Floor of a desktop machine's tub. Datum: middle of the tub's front outer edge; x right, y back, mm.

1. It closes a 1.5 thick steel wall with outer corners (±115, 0), (±115, 217.5), (±38, 268), radii 17, rear pair 15. The rolled wall may be 0.5 out, and is joined to the floor for good.
2. Pressed M4 foot studs: (±99, 17), (±100, 212), (±34, 254). They carry 130 N together.
3. M3 screws pass upward at (35, 10.5), (66.5, 10.5), (81.5, 150), (±21.5, 262), (−82, 9), (−85, 24), (−85, 101), (32, 24), (32, 101).
4. M3 screws are held, with no room for nuts, at (−90, 188), (50, 188), (57.5, 106.5), (−57, 171), (−105, 123), (67.5, 147), (−47.5, 147), (94, 75), (94, 129).
5. A 100 × 65 filter centred at (10, 147) comes out downward.
6. An M4 earth stud stands at (98, 200).
7. Dry indoor use; 1,000 a year.

The floor must join a steel wall for good, take an earth stud and hold nine M3 screws without nuts. DC01 sheet, laser-cut and welded, does all three. The threads set the thickness: 3 mm gives six turns of M3.

The wall is rolled and may be 0.5 mm out, so a close-fitting floor could jam. I leave 0.5 mm of play all round and let eight lugs, each about 20 mm long, reach the wall's inner face. They sit on the flat walls, away from the rolled corners, and are the only places to weld.

The filter window is 100.6 × 66 mm, which leaves 0.3 mm at each end and 0.5 mm at each side. Foot holes are 4 mm for the pressed studs, and the upward screws get 3.4 mm clearance holes. Powder coat protects the sheet; the threads and the earth stud's spot are masked.

The model, in CadQuery:

```python
"""Base floor."""

import cadquery as cq

SIDES = (1, -1)
CLEAR = {1.6: 1.8, 2: 2.4, 2.5: 2.9, 3: 3.4, 4: 4.5, 5: 5.5}  # ISO 273 medium
BASE_W, BASE_D, BASE_SHOULDER = 230, 268, 217.5  # the sides run straight to the shoulder, then in to the column
BASE_R, BASE_REAR_R = 17, 15
SHELL_T = 1.5
FLOOR_T = 3
FLOOR_PLAY = 0.5
WELD_LUGS, WELD_LUG_L = [(s * x, y) for x, y in ((50, 0), (BASE_W / 2, 60), (BASE_W / 2, 150), (76.5, 243)) for s in SIDES], 20  # where the shell's flat walls give
FEET = [(s * x, y) for x, y in ((99, 17), (100, 212), (34, 254)) for s in SIDES]
POSTS = [(35, 10.5), (66.5, 10.5), (81.5, 150), (21.5, 262), (-21.5, 262)]
CORNER_POST = (-82, 9)  # a post on the floor, under the front left corner of the machine's work plate
PSU_AT = (-26.5, 62.5)
LINE_FILTER_AT = (94, 102)
LINE_FILTER_PITCH = 54
LINE_FILTER_EARS = [(0, s * LINE_FILTER_PITCH / 2) for s in SIDES]
DUCT_Y = 147
DUCT_EARS = [(-90, 188), (50, 188), (57.5, 106.5)]
FILTER_X, FILTER_L, FILTER_W, FILTER_PLAY = 10, 100, 65, (0.6, 1)
HATCH_SCREWS = [(s * 57.5, 0) for s in SIDES]
BLOWER_AT = (-81, DUCT_Y)
BLOWER_EARS = [(24, 24), (-24, -24)]
COL_W = 76
PSU_HOLES = [[-58.5, -38.5], [-58.5, 38.5], [58.5, -38.5], [58.5, 38.5]]  # threads in the power supply's underside, x and y from its middle; the floor has clearance holes there


def level(points, about=(0, 0)):
    return [(about[0] + x, about[1] + y) for x, y in points]


def base_plate(inset):
    """A plate of the floor's thickness, inset from the base's outline."""
    half = [(BASE_W / 2, 0), (BASE_W / 2, BASE_SHOULDER), (COL_W / 2, BASE_D)]
    return (
        cq.Workplane("XY")
        .polyline(half + [(-x, y) for x, y in reversed(half)])
        .close()
        .offset2D(-inset)
        .extrude(FLOOR_T)
        .edges("|Z and (not >Y)")
        .fillet(BASE_R - inset)
        .edges("|Z and >Y")
        .fillet(BASE_REAR_R - inset)
    )


wall = base_plate(SHELL_T)
lugs = cq.Workplane("XY").pushPoints(WELD_LUGS).circle(WELD_LUG_L / 2).extrude(FLOOR_T).intersect(wall)
filter_opening = (
    cq.Workplane("XY")
    .center(FILTER_X, DUCT_Y)
    .rect(FILTER_L + FILTER_PLAY[0], FILTER_W + FILTER_PLAY[1])
    .extrude(FLOOR_T)
    .edges("|Z")
    .fillet(1)
)
tapped = level(DUCT_EARS) + level(BLOWER_EARS, BLOWER_AT) + level(HATCH_SCREWS, (FILTER_X, DUCT_Y))

floor = (
    base_plate(SHELL_T + FLOOR_PLAY)
    .union(lugs)
    .cut(filter_opening)
    .faces(">Z")
    .workplane(origin=(0, 0, FLOOR_T))
    .pushPoints(FEET)
    .hole(4)
    .pushPoints(POSTS + [CORNER_POST] + level(PSU_HOLES, PSU_AT))
    .hole(CLEAR[3])
    .pushPoints(tapped + level(LINE_FILTER_EARS, LINE_FILTER_AT))
    .hole(3)
)

result = floor
```
